- Carries the hinge of a fold-down pipette rack on a robot's column. 150 a year.
- Datum: the horizontal pin axis, at the middle of the rack's 9.5 mm steel blade. x points into the column, y along the pin to its head, z up.
- The pin is a 5 x 20 mm shoulder screw with 6 mm of M4 thread. Springs under its head push a 6.94 mm sleeve against the blade with 640 N; this friction holds the rack upright.
- The blade turns 90°. Lowered, its heel must stop at x = 17, z = -21 to -34. Upright, its horn must stop at z = -5, x = 8 to 11.
- A vertical stay carries the part. Its face is turned 13° from square to x, with two M4 screws at x = 42.5, y = -4.7, z = -15 and -27.
- Room: a 35 mm bore along x, centred at z = -21, with a 22.6 mm wide opening above it at the pin.
- The loaded rack puts about 1.35 N m on the hinge.

The spring force must clamp the blade without squeezing the fork. The cheek on the head's side therefore has a 7 mm reamed hole that lets the sleeve through to the blade. The other cheek takes the M4 thread and the friction. Its thread sees about 640 / (π x 4 x 6 x 0.5) = 17 MPa.

The slot is 10.1 mm wide, so the blade has 0.6 mm of play on the sleeve's side and the springs can seat it.

Both stops are in the same block. A pocket ends at x = 17 for the heel, where 1,350 / 27.5 = 49 N bears. The top face at z = -5 catches the horn.

Behind the pin, the body is 22 x 25 mm. Its lower corners lie 17.0 mm from the bore's centre, inside a radius of 17.5 mm.

It is milled from aluminium, with 4.5 mm pocket corners to suit the cutter. The seat is faced at 13°, which aims the rack without a wedge, and its M4 threads are 12 mm deep.

The model, in OpenSCAD:

```openscad
// Rack clevis.

$fn = 96;
eps = 0.01;

PITCH = 0.7;  // M4
SPINE_W = 45;
RACK_PIN = [-75, -17, 206];
RACK_YAW = 13;
RACK_DROP = 21;
KNUCKLE_R = 5;
LEAF_T = 9.5;
CLEVIS_W = 22;
CLEVIS_GAP = 10.1;
CLEVIS_FLOOR = 8;
HEEL = 17;
HEEL_Z = -34;
PIVOT_D = 7;
STAY_T = 10;
STAY_X = -SPINE_W / 2 - STAY_T;
STAY_Z = RACK_PIN.z - RACK_DROP;
CLEVIS_SCREWS = [for (s = [1, -1]) [STAY_X, -12, STAY_Z + s * 6]];

near = -LEAF_T / 2;
far = CLEVIS_GAP - LEAF_T / 2;
root = STAY_X + STAY_T - RACK_PIN.x;

function unit(v) = v / norm(v);

// The points that round corner p, between its neighbours a and b.
function rounded(a, p, b, r, steps = 24) =
    let (
        u = unit(a - p),
        v = unit(b - p),
        half = acos(u * v) / 2,
        centre = p + unit(u + v) * r / sin(half),
        from = p + u * r / tan(half) - centre,
        start = atan2(from.y, from.x),
        sweep = sign(cross(p - a, b - p)) * (180 - 2 * half)
    )
    [for (i = [0 : steps]) let (t = start + sweep * i / steps) centre + r * [cos(t), sin(t)]];

// A face from [x, y] or [x, y, radius] corners.
module outline(corners) {
    n = len(corners);
    xy = [for (c = corners) [c[0], c[1]]];
    polygon([
        for (i = [0 : n - 1])
            each len(corners[i]) > 2
                ? rounded(xy[(i + n - 1) % n], xy[i], xy[(i + 1) % n], corners[i][2])
                : [xy[i]]
    ]);
}

// Drilled along +z, from just outside the face at z = 0.
module hole(d, depth) {
    translate([0, 0, -eps])
        cylinder(d = d, h = depth + eps);
}

// Blind thread, with the tap drill's overrun.
module tapped(m, depth) {
    hole(m, depth);
    hole(m - PITCH, depth + 3 * PITCH);
}

module heel_pocket() {
    rotate([90, 0, 90])
        linear_extrude(HEEL)
            outline([[near, HEEL_Z - 6], [far, HEEL_Z - 6], [far, -15, 4.5], [near, -15, 4.5]]);
}

difference() {
    rotate([90, 0, 0])
        linear_extrude(CLEVIS_W, center = true)
            outline([
                [-KNUCKLE_R, HEEL_Z],
                [root, HEEL_Z],
                [root, -9],
                [16, -9, 5],
                [12, -KNUCKLE_R],
                [KNUCKLE_R, -KNUCKLE_R, 3.5],
                [KNUCKLE_R, KNUCKLE_R, 4.5],
                [-KNUCKLE_R, KNUCKLE_R, 4.5]
            ]);

    translate([-KNUCKLE_R - eps, near, HEEL_Z - eps])
        cube([CLEVIS_FLOOR + KNUCKLE_R + eps, CLEVIS_GAP, KNUCKLE_R - HEEL_Z + 2 * eps]);
    heel_pocket();

    rotate([-90, 0, 0]) hole(PIVOT_D, CLEVIS_W);
    rotate([90, 0, 0]) hole(4, CLEVIS_W);

    // its slanted seat on the stay
    rotate([0, 0, -RACK_YAW]) translate(-RACK_PIN) {
        translate(CLEVIS_SCREWS[0])
            rotate([0, 90, 0])
                cylinder(d = 80, h = 2 * STAY_T);
        for (p = CLEVIS_SCREWS)
            translate(p)
                rotate([0, -90, 0])
                    tapped(4, 12);
    }
}
```
